A 200 W motor lies across a robot's forearm and drives a toothed belt outside its side wall. The motor has to be carried at a window in that wall and moved 2 mm either way along the forearm to tension the belt. From the motor's axis, with x along the forearm and z = 0 on the wall's outer face, the window is 68 × 64 mm, and four M4 threads lie at x = ±42, y = ±20. The motor's 60 mm square flange ends at z = 0. It has a pilot 50 mm across and 3 high, and M4 clearance holes on a 70 mm circle, on the diagonals. The pulley begins at z = 6, and the belt pulls with up to 200 N at z = 14.5. Height is limited to 66 mm by cover bosses. Two motors a robot make 600 a year.

The motor hangs inside the window and the belt runs outside, so a flat plate on the outer face can hold both. It is laser-cut from 4 mm mild steel: thicker than the 3 mm pilot, and 2 mm clear of the pulley.

It measures 102 × 62 mm and bears on the wall at both ends of the window. The centre hole is 50.4 mm and locates the motor. Its four screws come from the flange side into M4 threads in the plate, so motor and plate are joined on the bench.

Four slots, 4.5 mm wide, let the plate slide 2 mm each way along the forearm. The window leaves the motor 4 mm on each side for this.

The belt's pull makes 200 × 14.5 = 2.9 N m. Half goes to each end, and beside the centre hole only 11.6 mm of steel is left: 1,450 ÷ (11.6 × 4²/6) = 47 MPa.

The part in CadQuery (millimetres):

```python
"""Wrist motor plate."""

import cadquery as cq

CLEAR = {4: 4.5}
WRIST_MOTOR = {"square": 60, "pilot": 50, "circle": 70, "screw": 4}  # 200 W
MOTOR_PLATE_T = 4
SLOT_TRAVEL = 4
WRIST_SLOTS = (42, 20)

plate = (
    cq.Workplane("XY")
    .rect(2 * WRIST_SLOTS[0] + 18, WRIST_MOTOR["square"] + 2)
    .extrude(MOTOR_PLATE_T)
    .edges("|Z")
    .fillet(4)
    .faces(">Z")
    .workplane(origin=(0, 0, 0))
    .hole(WRIST_MOTOR["pilot"] + 0.4)
    .faces(">Z")
    .workplane(origin=(0, 0, 0))
    .rarray(2 * WRIST_SLOTS[0], 2 * WRIST_SLOTS[1], 2, 2)
    .slot2D(SLOT_TRAVEL + CLEAR[4], CLEAR[4])
    .cutThruAll()
    .faces(">Z")
    .workplane(origin=(0, 0, 0))
    .polarArray(WRIST_MOTOR["circle"] / 2, 45, 360, 4)
    .hole(WRIST_MOTOR["screw"])
)

result = plate
```
